We need the rounded left shoulder cover of a driverless pallet truck: visible, and 300 a year. x from the truck's centre (left negative), y = 0 at the body's rear face (front negative), z from the floor.

**Edges to meet**
- Front cover: top at z 976, plan running through about (-235, -371), (-350, -323), (-415, -248). It has a 4 mm flute outside a crease at x -285, which should run out upward.
- Console: seam from x -186 at y -397 to x -234 at y -7; top about z 1195.
- Side wall: inner face x -423.65, top about z 1152.
- Back wall: front face y -6.35.

**Passing through**
- Lifting-eye neck, 31 mm, at (-275, -50), top at z 1189; its washer is 37 mm.
- Stop button, 22 mm body, 52 mm bezel, at (-361, -50, 1178), leaning 13° outward. A steel bracket takes the blow.
- A lamp shining forward and 42° upward through a lens of about 60 x 228 mm, which lies on the skin at about (-355, -279, 1118). Its outline is set out square to that direction from (-355, -265, 1105), 19 mm behind the skin.

A large, doubly curved skin that carries almost nothing suits thermoformed ABS. At 300 a year a one-sided forming tool is the sensible outlay, where an injection mould of this size would need both halves. The wall is 3.5 mm, painted after trimming.

The surface falls from the console's height to the side wall's, and the flute fades out before the top. Gaps are 2 mm to the front cover, 0.75 mm to the seam line and 0.5 mm to the side wall.

Eye and button need flat seats on a curved skin. Each gets a round sunk flat, 40 and 58 mm across, so the washer has 1.5 mm round it and the bezel 3 mm. Their sides slope at 35° and the rims have 5 mm radii, so that the sheet draws in without thinning sharply and leaves the tool.

The holes are 32 and 22.5 mm. The lamp window is routed 7 mm smaller than the lens all round, which leaves a lap for bonding.

The model, in build123d:

```python
"""Left shoulder."""

from functools import cache
from math import cos, exp, radians, sin, tan
from build123d import *

T6 = 6.35
NOSE_Y = -432
BODY_HALF = 430
INNER_X = BODY_HALF - T6
COVER_WALL = 3.5
COVER_Y = -397
SEAM_Z = 977
FLANK_HIGH = (285, [(325, -339), (365, -311), (402, -270), (432, -212)])
FLUTE_DEPTH, FLUTE_W, FLUTE_ZS = 4, 20, (620, 1188)
RAMP = 35
RIM_R = 5
SHOULDER_ROWS = [(165, -385, 1195, 120, 112, 212), (235, -371, 1195, 126, 100, 196), (292, -355, 1192, 135, 84, 172), (350, -323, 1184, 143, 62, 138),
                 (390, -286, 1173, 152, 38, 102), (415, -248, 1161, 160, 20, 72), (434, -207, 1146, 162, 10, 52)]
HOOD_BACK_Y = -7
LENS_TILT = 42
LENS_LAP = 7
LENS_AT = (355, -265, 1105)
LENS_OUTLINE = [(-24, -112), (36, -84), (32, 112), (-6, 116)]
EYE_AT = (275, -50, 1189)
EYE_HOLE = 32
SHOULDER_STOP_AT, SHOULDER_STOP_TILT, SHOULDER_HOLE = (361, -50, 1178), 13, 22.5
CONSOLE_HALF = 186
CONSOLE_FLARE = 7
SEAM_GAP = 0.75
POST_TOP = 1762


def polar(r, angle, about=(0, 0)):
    return about[0] + r * cos(radians(angle)), about[1] + r * sin(radians(angle))


def outline(points, radius=0, mode=Mode.ADD):
    """A polygon, with rounded corners if a radius is given."""
    turn = sum(a[0] * b[1] - b[0] * a[1] for a, b in zip(points, [*points[1:], points[0]]))
    face = Face(Wire.make_polygon(points if turn > 0 else points[::-1]))
    return add(face.fillet_2d(radius, face.vertices()) if radius else face, mode=mode)


def block(xs, ys, zs, radius=0, mode=Mode.ADD):
    """A block between limits, its upright edges rounded."""
    with BuildSketch(Plane.XY.offset(zs[0])) as plan:
        outline([(xs[0], ys[0]), (xs[1], ys[0]), (xs[1], ys[1]), (xs[0], ys[1])], radius)
    extrude(plan.sketch, zs[1] - zs[0], mode=mode)


LENS_PLANE = Plane(Pos(LENS_AT) * Rot(90 - LENS_TILT, 0, 0))
STOP_PLANE = Plane(Pos(SHOULDER_STOP_AT) * Rot(0, SHOULDER_STOP_TILT, 0))
SEAM_PLANE = Plane((CONSOLE_HALF, COVER_Y, 0), x_dir=(*polar(1, 90 - CONSOLE_FLARE), 0), z_dir=(*polar(1, -CONSOLE_FLARE), 0))


def recess(plane, points, radius, height, inset):
    """The room of a recess with a flat floor; round if it has no points. With inset, as the back of the wall has it."""
    with BuildPart() as room:
        for rise in (0, height + inset):
            with BuildSketch(plane.offset(rise - inset)):
                grow = inset * tan(radians(RAMP / 2)) + rise / tan(radians(RAMP))
                if points:
                    outline(points, radius)
                    if grow:
                        offset(amount=grow)
                else:
                    Circle(radius + grow)
        loft(ruled=True)
    return room.part


def flute(beyond, z):
    """The flute's depth so far beyond the crease."""
    share, run = max(beyond, 0) / FLUTE_W, (z - SEAM_Z) / (FLUTE_ZS[z > SEAM_Z] - SEAM_Z)
    return FLUTE_DEPTH * (share * exp(1 - share) * max(1 - run ** 2, 0)) ** 2


def rounded(shapes, radius, grow=0):
    with BuildSketch() as shape:
        for points in shapes:
            outline(points, radius)
        if grow:
            offset(amount=grow)
    return shape.sketch


@cache
def shoulder_loft():
    """The shoulder's surface without its flute, lofted through its rows."""
    sections = [Edge.make_bezier((x, y - 2, SEAM_Z - 17), (x, y + 8, SEAM_Z + upright), (x, y + knuckle, z), (x, y + flat, z), (x, 15, z))
                for x, y, z, upright, knuckle, flat in SHOULDER_ROWS]
    face = Shell.make_loft([Wire([s]) for s in sections]).face()
    return face if face.normal_at().Z > 0 else -face


@cache
def shoulder_face(inset):
    """The shoulder's surface, or one that lies inset below it."""
    skin = shoulder_face(0) if inset else shoulder_loft()
    sunk = lambda p, out: p - out * (inset or flute(p.X - FLANK_HIGH[0] + 2, p.Z))
    grid = [[sunk(skin.position_at(i / 20, j / 48), skin.normal_at(i / 20, j / 48)) for j in range(49)] for i in range(21)]
    face = Face.make_surface_from_array_of_points(grid, tol=0.02, max_deg=5)
    return face if face.normal_at().Z > 0 else -face


def under_shoulder(inset):
    return Solid.extrude(shoulder_face(inset), (0, 330, -330))


@cache
def shoulder_form(inset):
    with BuildPart() as form:
        add(under_shoulder(inset))
        for room in (recess(Plane(EYE_AT), None, 20, 8, inset), recess(STOP_PLANE, None, 29, 6, inset)):
            add(room, mode=Mode.SUBTRACT)
            fillet(form.edges(Select.NEW), RIM_R - inset)
    return form.part


def lens_outline(grow=0):
    return rounded([LENS_OUTLINE], 10, grow)


@cache
def shoulder_shell():
    with BuildPart() as shoulder:
        add(shoulder_form(0))
        block((0, INNER_X - 0.5), (NOSE_Y, HOOD_BACK_Y), (SEAM_Z + 1, POST_TOP), mode=Mode.INTERSECT)
        split(bisect_by=SEAM_PLANE.offset(SEAM_GAP))
        add(shoulder_form(COVER_WALL), mode=Mode.SUBTRACT)
        extrude(LENS_PLANE.offset(40) * lens_outline(-LENS_LAP), -120, mode=Mode.SUBTRACT)
    return shoulder.part


@cache
def make_right_shoulder():
    with BuildPart() as shoulder:
        add(shoulder_shell())
        for place, d in ((EYE_AT, EYE_HOLE), (STOP_PLANE, SHOULDER_HOLE)):
            with Locations(place):
                Cylinder(d / 2, 20, mode=Mode.SUBTRACT)
    return shoulder.part


with BuildPart() as shoulder:
    mirror(make_right_shoulder(), Plane.YZ)

result = shoulder.part
```
